- This lever holds up the catch of a breaker's neutral pole until a trip turns it clockwise.
- All positions from its pivot, a 2 mm steel pin; x to the rear, y up, z across, angles anticlockwise from x.
- Catch: z -0.8 to 0.8, bearing arc of 6.02 mm radius that starts at 130.5° and runs on forward. It presses 5 N toward the pivot.
- Solenoid striker: 4.8 mm disc centred at x 12.65, z 0, face at y 8.2, moving 4.2 mm down. It needs at least 1.5 mm of free run first, and must then release the catch.
- The other pole's lever turns this one through a stud with flats, 1.5 x 1.8 mm with 0.4 mm corners once its end is formed over, at (0.64, -4.56); about 10 Nmm, without play.
- Return spring: 2.6 mm outside, 2.1 inside, axis at x 5.2, z 2.15, from y -9.4 to -2; 0.5 N. At rest it holds the stud against the neutral's contact carrier, which stops the lever at the angle drawn.
- Lid boss: 4.4 mm across, round the pivot pin, its end at z 3.45.
- 200,000 pieces yearly; flame-retardant.

The lever lies beside the catch, not in its plane, so it is a 2.3 mm plate from z 1 to 3.3, and only its tooth reaches across into the catch's layer. The tooth's face is a 6 mm arc about the pivot: the 5 N load passes through the pin and can't trip the lever. It ends at 137.5°, which gives 7° of lap.

The arm ends in a round nose of 1.2 mm radius, 11.85 mm behind the pivot and 1.7 mm below the resting striker. Seven degrees there is about 1.45 mm, so the catch is free after 3.2 of the 4.2 mm.

The hole for the stud has the finished stud's flats and size. The stud is moulded a little smaller, so that it goes in, and swells to fill the hole as its end is formed over; so the lever turns without play. A 1.4 mm square nib stands inside the spring and keeps it in place. Flame-retardant glass-filled polyamide (PA6-GF30, V-0), moulded flat in a two-plate mould, gives all this without a slide.

CAD program (build123d, mm):

```python
"""Neutral trip lever, drawn with its pivot at x -45, y 41; the brief counts from the pivot."""

import math
from build123d import *

DRAFT = 0.55
PLATE_X = -25.9
PIVOT = Vector(-45, 41)
PIN_D = 2
RUN = 0.2
LATCH_R = 6
LATCH_AT = 134
LATCH_LAP = 7
COUPLER_R = 4.6
COUPLER_AT = 278
KEY_W, KEY_H, KEY_R = 1.5, 1.8, 0.4  # the flats by which the other pole's stud, the coupler, turns this lever
ARM_Z = (-0.8, 0.8)
LEVER_Z = (1, 3.3)
SPRINGS = {"Contact spring": (0.7, 4.8, 8, 14.5, 10.5), "Plunger spring": (0.2, 2.6, 8, 11.6, 7.6), "Return spring": (0.25, 2.6, 9, 9, 7.4),
           "Button spring": (0.35, 2.6, 13, 13, 9.7), "Test spring": (0.35, 2.6, 7, 7.3, 6), "Latch spring": (0.45, 3.4, 10, 13.6, 11)}
LEVER_SEAT = 31.6
TRIP_SPRING = (-39.8, 2.15)
COIL_D = 2.8
COIL_R = 5.05
COIL_X = PLATE_X - COIL_R - COIL_D / 2
STRIKER_Y = 49.2
RUN_UP = 1.7  # the striker runs free, unlatches in 1.5 mm more, and with its last 0.8 mm knocks the contact open
FITTED = {name: sizes[-1] for name, sizes in SPRINGS.items()}
LEVER_TOP = LEVER_SEAT + FITTED["Return spring"]


def polar(centre, radius, angle):
    return centre + Vector(radius, 0).rotate(Axis.Z, angle)


COUPLER = polar(PIVOT, COUPLER_R, COUPLER_AT)


def line(corners, close=False):
    """Straight lines through the corners; a third number rounds its corner."""
    points = [c if isinstance(c, Vector) else Vector(*c[:2]) for c in corners]
    radii = [c[2] if isinstance(c, tuple) and len(c) > 2 else 0 for c in corners]
    return rounded(points, radii, close)


def rounded(points, radii, close=False):
    stops = []
    for before, here, after, radius in zip([points[-1], *points], points, [*points[1:], points[0]], radii):
        back, on = (before - here).normalized(), (after - here).normalized()
        half = math.radians(back.get_angle(on)) / 2
        reach = radius and radius / math.tan(half)
        crown = radius and here + (back + on).normalized() * (radius / math.sin(half) - radius)
        stops.append((here + back * reach, crown, here + on * reach))
    edges = []
    for (start, crown, end), following in zip(stops, stops[1:] + stops[:close]):
        if crown:
            edges.append(Edge.make_three_point_arc(start, crown, end))
        edges.append(Edge.make_line(end, following[0]))
    return Wire(edges)


def profile(corners):
    face = Face(line(corners, close=True))
    return face if face.normal_at().Z > 0 else -face


def oblong(x0, y0, x1, y1, radius=0):
    return profile([(x0, y0, radius), (x1, y0, radius), (x1, y1, radius), (x0, y1, radius)])


def disc(centre, radius):
    return Pos(*centre) * Face(Wire.make_circle(radius))


def sector(centre, inner, outer, start, end):
    arcs = [[polar(centre, r, a) for a in (start, (start + end) / 2, end)] for r in (outer, inner)]
    return Face(Wire([Edge.make_three_point_arc(*arcs[0]), Edge.make_line(arcs[0][2], arcs[1][2]),
                      Edge.make_three_point_arc(*arcs[1][::-1]), Edge.make_line(arcs[1][0], arcs[0][0])]))


def prism(sketch, low, high, lean=DRAFT, true_at=0):
    """An extrusion that narrows upward by its draft, and has the sketch's size at true_at."""
    solid = Solid.extrude(Pos(0, 0, low) * sketch.face(), (0, 0, high - low))
    sides = [face for face in solid.faces() if abs(face.normal_at().Z) < 0.5]
    return solid.draft(sides, Plane.XY.offset(true_at), lean) if lean else solid


def slab(sketch, low, high):
    return prism(sketch, low, high, 0)


NOSE_R = 1.2  # the round nose under the striker
STRIKE = Vector(COIL_X - 0.8, STRIKER_Y - NOSE_R - RUN_UP)


def lever_arm(spring_x, nose):
    """Hub, spring seat and the arm that the striker hits."""
    arm = [(PIVOT.X, LEVER_TOP), (spring_x + 1.4, LEVER_TOP), (-33.2, 42.4, 2), nose + (1.15, -0.3), nose + (-1.1, 0.4),
           (-36.5, 42.6, 2), (PIVOT.X, 42.6)]
    return [disc(PIVOT, 2.6), disc(nose, NOSE_R), profile(arm)]


def spring_nib(x, z):
    """Stands in the end of a return spring."""
    return slab(oblong(x - 0.7, LEVER_TOP - 1.2, x + 0.7, LEVER_TOP + 1, 0.6), z - 0.7, z + 0.7)


def trip_lever():
    """Its tooth is concentric with the pivot, so the catch's load doesn't turn it."""
    tooth = [polar(PIVOT, r, LATCH_AT + LATCH_LAP / 2 + a) for r, a in ((6.5, 0), (5.6, 0), (3.9, -18), (3.9, -28), (6.5, -22))]
    with BuildPart() as lever:
        with BuildSketch(Plane.XY.offset(LEVER_Z[0])):
            add([*lever_arm(TRIP_SPRING[0], STRIKE), disc(COUPLER, 2), sector(PIVOT, 2, LATCH_R + 0.2, LATCH_AT - 27, LATCH_AT + 6)])
            add(profile([COUPLER - (1.9, 0), COUPLER + (1.7, 0.5), (-42.8, 40), (-47.3, 40.5)]))
            add(disc(PIVOT, (PIN_D + RUN) / 2), mode=Mode.SUBTRACT)
        extrude(amount=LEVER_Z[1] - LEVER_Z[0])
        with BuildSketch(Plane.XY.offset(LEVER_Z[0])):
            add(profile(tooth))
            add(disc(PIVOT, LATCH_R), mode=Mode.INTERSECT)
        extrude(amount=ARM_Z[0] - LEVER_Z[0])
    return lever.part


def coupler_key(play=0):
    w, h = (KEY_W - play) / 2, (KEY_H - play) / 2
    return Pos(COUPLER) * oblong(-w, -h, w, h, KEY_R)


with BuildPart() as lever:
    add([trip_lever(), spring_nib(*TRIP_SPRING)])
    add(slab(coupler_key(), *LEVER_Z), mode=Mode.SUBTRACT)

result = lever.part
```
